- Joins a drone's camera head to its tilt shaft. On one side it also holds the tilt motor's magnets and closes their magnetic circuit; on the other an equal mass must balance it.
- Datum: outer end of the surrounding barrel, z inward toward the head, mm.
- Barrel and the well in the head: bore 19.6.
- Magnet ring: 12 poles, 16.96 outside, 4.4 long, from z = 7.
- A fixed sensor ring, 18 across, ends at z = 6.3 with its chips.
- Head: flat seat at z = 15, with a 6.1 pilot hole. Three 1.6 thread-forming screws on a 5.8 radius, one toward +y, driven from the barrel's side.
- Shaft: 3.02 across where it is pressed in, from z = 14 to 17.3, then tapered to its end at 17.5.
- On the side without magnets the head's seat, this part and the shaft all lie 0.5 further in, which leaves room for a wave washer.
- Torque 22 mN m; travel 120°. Dry, dusty air.
- 800 a year.

The magnets need iron behind them and the other side needs the same mass, so one steel cup serves both. Free-cutting steel suits a small turned piece with thin walls. Nickel plating stops rust, with the fitted seats masked.

The outside is 19 mm, which leaves 0.3 mm all round in the barrel. The bore is 17 mm for bonding the magnet ring. That gives a 1 mm wall, estimated to keep the iron just short of saturation. At z = 11.4 the bore steps in to 16 mm and stops the ring. The open rim starts at z = 6.8, 0.5 mm clear of the sensors.

The floor is 1 mm thick and bears on the head. A 5.95 mm pilot centres it and lengthens the press seat, 3 mm across, to a grip of 3.1 mm between the bore's lead-in and the shaft's, so the thin floor needn't hold the shaft straight alone. Three 1.8 mm holes take the screws. Each screw carries only 22 / (3 x 5.8) = 1.3 N of the torque.

CAD program (FreeCAD, mm):

```python
"""Pitch bell."""

import math

import FreeCAD as App
import Part
from FreeCAD import Vector

M16_CLEAR = 1.8
LEAD_IN = 0.3
PM_BELL_D = 19
PM_BORE = 17
PM_FLOOR = 14
PM_SEAT = 15
PM_PILOT = 6
PM_END = 17.5
PM_SCREW_R = 5.8
PM_BELL_OUT = [(PM_BELL_D, 6.8), (PM_BELL_D, PM_SEAT - LEAD_IN), (PM_BELL_D - 2 * LEAD_IN, PM_SEAT), (PM_PILOT - 0.05, PM_SEAT),
               (PM_PILOT - 0.05, PM_END - LEAD_IN), (PM_PILOT - 0.65, PM_END)]
PM_BELL_IN = [(PM_BORE + 0.4, 6.8), (PM_BORE, 7), (PM_BORE, 11.4), (PM_BORE - 1, 11.4), (PM_BORE - 1, PM_FLOOR), (3.4, PM_FLOOR), (3, PM_FLOOR + 0.2), (3, PM_END)]


def half_section(outside, inside):
    """Half section of a turned piece from its outer and inner (diameter, height) points, both rising."""
    points = [Vector(d / 2, 0, z) for d, z in outside + inside[::-1]]
    return Part.Face(Part.makePolygon(points + points[:1]))


bell = half_section(PM_BELL_OUT, PM_BELL_IN).revolve(Vector(0, 0, 0), Vector(0, 0, 1), 360)
for angle in (90, 210, 330):
    a = math.radians(angle)
    base = Vector(PM_SCREW_R * math.cos(a), PM_SCREW_R * math.sin(a), PM_FLOOR)
    bell = bell.cut(Part.makeCylinder(M16_CLEAR / 2, PM_SEAT - PM_FLOOR, base))

result = bell
Part.show(result)
```
